The front of our display unit needs a red face that also covers the joint round its window pane, so that jets of water (IP65) do not reach it.

The front is flat ABS, 34.1 × 37.6 mm at its foot. Its sides lean in by 0.09 mm up to the face, and the edge is rounded 0.3 mm. The corners are cut back with R3.2 about screws at (±16.25, ±18) from the centre. The pane is polycarbonate, flush with the face, 16 × 31 mm, centred at x = -3.2, with a 0.15 mm gap around it; the visible field is 14 × 29 mm. Two soft keys at (10.6, ±8.2) move in fields of 6 × 7.6 mm, corners R2.3, which must stay bare. Round and between these fields the face is not ABS but the keys' soft TPE, flush with it, 9 × 27 mm over all and centred at (10.6, 0). The keys stand 0.75 mm above the face and should remain proud.

Wiped with cleaners, -10 to 65 °C. Quantity: 20,000 a year.

A flat face with a colour and no load calls for film, not another moulding. I take self-adhesive polyester, 0.25 mm thick, which stands up to wiping and leaves the keys 0.5 mm proud. A steel-rule die cuts it.

The outline is 0.7 mm smaller than the front's foot all round. Lean and rounding use up 0.39 mm, which leaves 0.31 mm of flat beyond the film. Cutting and laying can be out by some 0.3 mm together, and the edge then still lies on the flat. At 0.4 mm inside the foot only 0.01 mm would be left, and an edge could hang free over the rounding and peel. The corners follow the screws with R3.9.

The window opening is the visible field, 14 × 29 mm. The film therefore lies 1 mm on the pane and bridges the gap to the front, which is the seal. The key openings are 0.3 mm larger than the bare fields all round, 6.6 × 8.2 mm with corners R2.6. If they matched the fields exactly, the same 0.3 mm could put film on the keys' webs and stiffen them.

Round the keys the film lies on TPE, which ordinary adhesive grips poorly. The film must be ordered with an adhesive made for TPE, and tried on moulded fronts with the cleaners before the first batch.

The narrowest strip left, between a key and the outer edge, is 2.45 mm. That is still wide enough to cut and to lay down without stretching.

The model is in build123d:

```python
"""Overlay."""

from build123d import *

CASE_L = 38.5
CASE_W = 42
CASE_R = 3
SCREW_X, SCREW_Y = CASE_L / 2 - CASE_R, CASE_W / 2 - CASE_R
COVER_INSET = 2.2
SCALLOP_R = 3.2
WINDOW_X, WINDOW_L, WINDOW_W, WINDOW_R = -3.2, 14, 29, 1
OVERLAY_T, OVERLAY_INSET = 0.25, 0.7  # keeps the edge on the flat, inside the front's lean and rounding
OVERLAY_PLAY = 0.3  # round the keys' bare fields, for errors in cutting and laying
KEY_X, KEY_Y = 10.6, 8.2
KEYS = [(KEY_X, -KEY_Y), (KEY_X, KEY_Y)]
KEY_L = 6
KEY_W = 7.6
KEY_R = 2.3


def scalloped(inset, radius):
    """The case's outline, inset, with its corners cut back round the cover screws."""
    with BuildSketch() as outline:
        Rectangle(CASE_L - 2 * inset, CASE_W - 2 * inset)
        with GridLocations(2 * SCREW_X + 10, 2 * SCREW_Y + 10, 2, 2):
            RectangleRounded(10 + 2 * radius, 10 + 2 * radius, radius, mode=Mode.SUBTRACT)
    return outline.sketch


def key_outline(inset=0, mode=Mode.ADD):
    return RectangleRounded(KEY_L - 2 * inset, KEY_W - 2 * inset, KEY_R - inset, mode=mode)


with BuildPart() as overlay:
    with BuildSketch():
        add(scalloped(COVER_INSET + OVERLAY_INSET, SCALLOP_R + OVERLAY_INSET))
        with Locations((WINDOW_X, 0)):
            RectangleRounded(WINDOW_L, WINDOW_W, WINDOW_R, mode=Mode.SUBTRACT)
        with Locations(*KEYS):
            key_outline(-OVERLAY_PLAY, mode=Mode.SUBTRACT)
    extrude(amount=OVERLAY_T)

result = overlay.part
```
